A strapped-on battery must not creep along the top of a quadcopter or rub on its screws. This part lies between the two.

- It sits on a flat plate about 40 mm wide. Taking x from the craft's centre toward the tail, it has room from x = −31 to 90.
- Button heads, 5.7 mm across and 1.65 mm high, stand on the plate at (±34.1, ±19.7). The battery passes over them and must not touch.
- The battery weighs 1.3 kg and presses with up to 85 N. It tends to slide fore and aft as the craft pitches.
- It must stay on the plate when the battery is taken off.
- Sun, dust and 0 to 40 °C.
- 3,000 a year, at very low cost.

Rubber gives the friction, and EPDM stands sun and weather. A steel-rule die cuts the whole outline from ribbed, adhesive-backed sheet in one stroke, so the pad needs no fasteners.

At 3 mm thick it carries the battery 1.35 mm above the screw heads. It is 105.5 mm long and 38 mm wide, close to the plate's own width. At x = 34 two screw heads stand beside it, so the outline draws in to about 29 mm there and clears them by 2.5 mm. The front end stops at x = −27, short of the other pair.

The ribs run across the craft, square to the direction in which the battery tends to slide. The grooves between them are 0.6 mm wide at a pitch of 1.5 mm, and only 0.15 mm deep, so nearly the full thickness still carries load.

The part in CadQuery (millimetres):

```python
"""Battery pad."""

import math
import cadquery as cq

PAD_T = 3
PAD_HALF = [(-27, 6, 6), (-20, 19, 4), (24, 19, 6), (34, 13.5, 6), (44, 19, 6), (75, 18, 2), (78.5, 7, 6)]
PAD_RIB_PITCH, PAD_GROOVE, PAD_GROOVE_DEEP = 1.5, 0.6, 0.15  # the rubber sheet comes finely ribbed


def both_sides(half):
    """The whole outline from its half at y >= 0."""
    return [*half, *((x, -y, r) for x, y, r in reversed(half) if y)]


def outline(corners):
    """A closed wire from corners (x, y, radius)."""
    rounds = []
    for before, (x, y, radius), after in zip([corners[-1], *corners], corners, [*corners[1:], corners[0]]):
        corner = cq.Vector(x, y)
        a, b = (cq.Vector(*before[:2]) - corner).normalized(), (cq.Vector(*after[:2]) - corner).normalized()
        half = math.acos(a.dot(b)) / 2
        reach = radius / math.tan(half)
        rounds.append((corner + a * reach, corner + (a + b).normalized() * (radius / math.sin(half) - radius), corner + b * reach))
    last = rounds[-1][2]
    wire = cq.Workplane("XY").moveTo(last.x, last.y)
    for start, middle, end in rounds:
        wire = wire.lineTo(start.x, start.y).threePointArc((middle.x, middle.y), (end.x, end.y))
    return wire.close()


pad = outline(both_sides(PAD_HALF)).extrude(PAD_T)
room = pad.val().BoundingBox()
grooves = (
    cq.Workplane("XY", origin=(room.center.x, 0, PAD_T))
    .rarray(PAD_RIB_PITCH, 1, int(room.xlen / PAD_RIB_PITCH) - 1, 1)
    .rect(PAD_GROOVE, room.ylen + 2)
    .extrude(-PAD_GROOVE_DEEP)
)

result = pad.cut(grooves)
```
